Trays in a tool box swing out on pairs of parallel arms, and all arms must match, or the tray tilts. We need 400,000 a year. The two pivots are 72 mm apart, each a rivet shoulder of 5.75 mm diameter that leaves 1.9 mm between a spacer and the rivet's head. The neighbouring arm's pivots are 22.5 mm away, level with these, and both arms lean up to 29° either side of upright. A lid's edge passes 23 mm above the upper pivot. Each arm takes up to 125 N along its length, and some sideways bending when a tray is pulled askew; it is painted in place.

A flat strip with round ends is enough, cut from 1.5 mm DC01 in a progressive die. Both 6 mm eyes are pierced at one station, so every link has the same centre distance and the tray stays level.

At 29° the two arms are 22.5 × cos 29° = 19.7 mm apart, centre to centre. A width of 14 mm leaves 5.7 mm between them and 4 mm of metal each side of an eye. The stress there is 125 / (8 × 1.5) = 10 MPa, so strength isn't the limit.

Sideways stiffness matters more, as a skewed tray bends the links across their thin direction. A pressed rib, 48 mm long, 6.5 mm wide and 1.2 mm high, stiffens the middle and leaves the eyes flat. In the 1.9 mm gap the link has 0.4 mm of end play, part of which the paint takes up.

The part in CadQuery (millimetres):

```python
"""Link."""

import cadquery as cq

LINK_L = 72
LINK_W = 14
LINK_T = 1.5
LINK_RIB_L, LINK_RIB_W, LINK_RIB_H = 48, 6.5, 1.2
EYE_D = 6


def pad(length, width, height, slope=45):
    """A pad with sloping walls on z = 0."""
    return cq.Workplane("XY").slot2D(length, width).extrude(height, taper=slope)


def emboss(sheet, form, thickness):
    """Raises a pad along z, from the sheet's face there to its other side."""
    return sheet.union(form.translate((0, 0, thickness))).cut(form)


link = (
    cq.Workplane("XY")
    .slot2D(LINK_L + LINK_W, LINK_W)
    .pushPoints([(-LINK_L / 2, 0), (LINK_L / 2, 0)])
    .circle(EYE_D / 2)
    .extrude(LINK_T)
)
link = emboss(link, pad(LINK_RIB_L, LINK_RIB_W, LINK_RIB_H), LINK_T)

result = link
```
